Dirty air in a robot vacuum passes from a fixed spout into a removable bin, and the joint between them must not leak. The datum is the point where the duct's axis meets the bin's wall. The spout ends 9.4 mm before it; its outside is 28.3 mm there and 28.6 mm at a point 8 mm further back, and its bore at the end is 24.9 mm. The axis meets the wall 21° off square. The port in the wall is 23 mm wide and 26 mm high. The bin is lifted straight up and put back at every emptying, so its wall slides across the joint. An opening about 44 mm wide surrounds the duct here. Suction acts inside, and the air carries grit and hair. 100,000 are needed each year.

Foam round the port would wear as the bin slides past, so I use a thin rubber lip that bends. EPDM stays elastic and stands up to grit.

The part is a sleeve, 32 mm outside. Its 27.8 mm bore is stretched over the spout and holds without glue or a clip. At the spout's end the bore steps down to 25.4 mm, a little wider than the spout's own, so its edge doesn't stand in the stream and catch hair.

The front is cut parallel to the bin's wall and stays 2 mm clear of it. Only the lip, about 1 mm thick, crosses this gap. It flares to 39.6 mm across, well outside the port, and in its free state reaches 0.7 mm past the wall's face, so the wall bends it back a little if the seal sits in its true place. As it flares outwards, the higher pressure outside pushes it onto the wall when the fan runs. It is pressed in a simple mould, and the sloping lip strips off.

Two features set that place. The bore's step stops on the spout's end: if it lay only 0.5 mm further forward, a seal pushed home would reach just 0.2 mm past the wall. A notch in the sleeve's back edge, 3 mm wide and 2 mm deep, sets the seal's turn, which the round spout leaves free: an error of 6° takes up the whole 0.7 mm at one side, while 1° of play in the notch costs only 0.1 mm.

The notch needs a rib on the spout, which I ask of the spout's designer: 2.8 mm wide, 1.5 mm high and ending 5.3 mm short of the spout's end, so that the step still stops first. Both are at the robot's right, where the spout widens behind the seal and the rib can run back into it. At the top, a short rib would be an undercut in the spout's mould.

The model, in OpenSCAD:

```openscad
// Duct seal.
//
// z runs along the duct toward the bin; the origin is on the duct's axis, 0.4 mm before the point where it meets the bin's wall.

$fn = 96;

INLET = [-62, 45];
FUNNEL_SLOPE = 22;
DUCT_D = 25;
BIN_X = -62.4;
BIN_DRAFT = 1;
BARB_Z = 87.6;
LIP_SQUEEZE = 0.7;
eps = 0.01;

// on the bin's wall, which bends the lip back
module here() {
    rotate([0, FUNNEL_SLOPE - 90, 0])
        translate([BIN_X - INLET[0], 0, BARB_Z - INLET[1]])
            rotate([0, -BIN_DRAFT, 0])
                translate([0, 0, INLET[1] - BARB_Z])
                    rotate([0, 90, 0])
                        children();
}

module hole(d, z0, z1) {
    translate([0, 0, z0])
        cylinder(d = d, h = z1 - z0);
}

module body() {
    difference() {
        translate([0, 0, -16])
            cylinder(d = DUCT_D + 7, h = 24);
        here()
            translate([0, 0, -2 - eps])
                cylinder(d = 100, h = 52);
    }
}

module lip() {
    rotate_extrude()
        polygon([
            [0, -3.4],
            [17.8, -3.4],
            [17.8, -2.2],
            [19.8, LIP_SQUEEZE - 0.5],
            [19, LIP_SQUEEZE],
            [16.2, -2],
            [0, -2]
        ]);
}

difference() {
    union() {
        body();
        here() lip();
    }
    hole(DUCT_D + 2.8, -16 - eps, -9);  // its step stops on the spout's end
    hole(DUCT_D + 0.4, -9 - eps, 10);
    translate([-1.5, 12, -17])
        cube([3, 6, 3]);  // a rib on the spout sets the seal's turn here
}
```
